The nose of a floor robot rests on this roller, which trails behind a swivel. It turns on a fixed 3 mm steel pin, 11 mm above the floor, between two cheeks 18.7 mm apart. Measured from the pin's axis, the swivel's stem head hangs 11.5 mm above and 6 mm ahead. The roller carries 6 N at 0.3 m/s, and I allow 20 N when the nose drops off a sill. It has to turn with the swivel without scrubbing, leave no marks on wood, and run dry among dust and hair. 50,000 a year.

The roller runs dry on steel and must not mark floors, so I mould it in natural PA6, which slides well on a steel pin and needs no tyre.

Its diameter is 22 mm at the crown, as the pin's height asks, and falls to 17 mm at the ends. On a hard floor the barrel touches only near its middle, so it pivots there with little scrub. At 18 mm long it keeps about 0.35 mm to each cheek.

The bore is 3.2 mm at the middle and opens slightly toward both ends, because the cores draw out both ways. Ring-shaped pockets from both ends leave a 2 mm web between hub and rim; a solid barrel would sink and go out of round. The mould parts at the crown, and the gate sits on the hub's end face, away from the floor.

The model, in CadQuery:

```python
"""Caster roller, drawn about z, which is the pin's axis: on the robot it lies level and points to the right. The origin is midway between the cheeks."""

import math
import cadquery as cq

DRAFT = 0.6
CASTER_D = 22
CASTER_W = 18
CASTER_PIN = 3


def lean(height):
    """How far a drafted wall leans over that height."""
    return height * math.tan(math.radians(DRAFT))


half, r = CASTER_W / 2, CASTER_D / 2
bore = (CASTER_PIN + 0.2) / 2  # radius at the middle, drafted from both ends
mouth = bore + lean(half)

roller = (
    cq.Workplane("XZ")
    .moveTo(mouth, -half)
    .lineTo(3.3, -half)
    .lineTo(3.45, -1)
    .lineTo(6.85, -1)
    .lineTo(7, -half)
    .lineTo(r - 2.5, -half)
    .threePointArc((r, 0), (r - 2.5, half))
    .lineTo(7, half)
    .lineTo(6.85, 1)
    .lineTo(3.45, 1)
    .lineTo(3.3, half)
    .lineTo(mouth, half)
    .lineTo(bore, 0)
    .close()
    .revolve(360, (0, 0, 0), (0, 1, 0))
)

result = roller
```
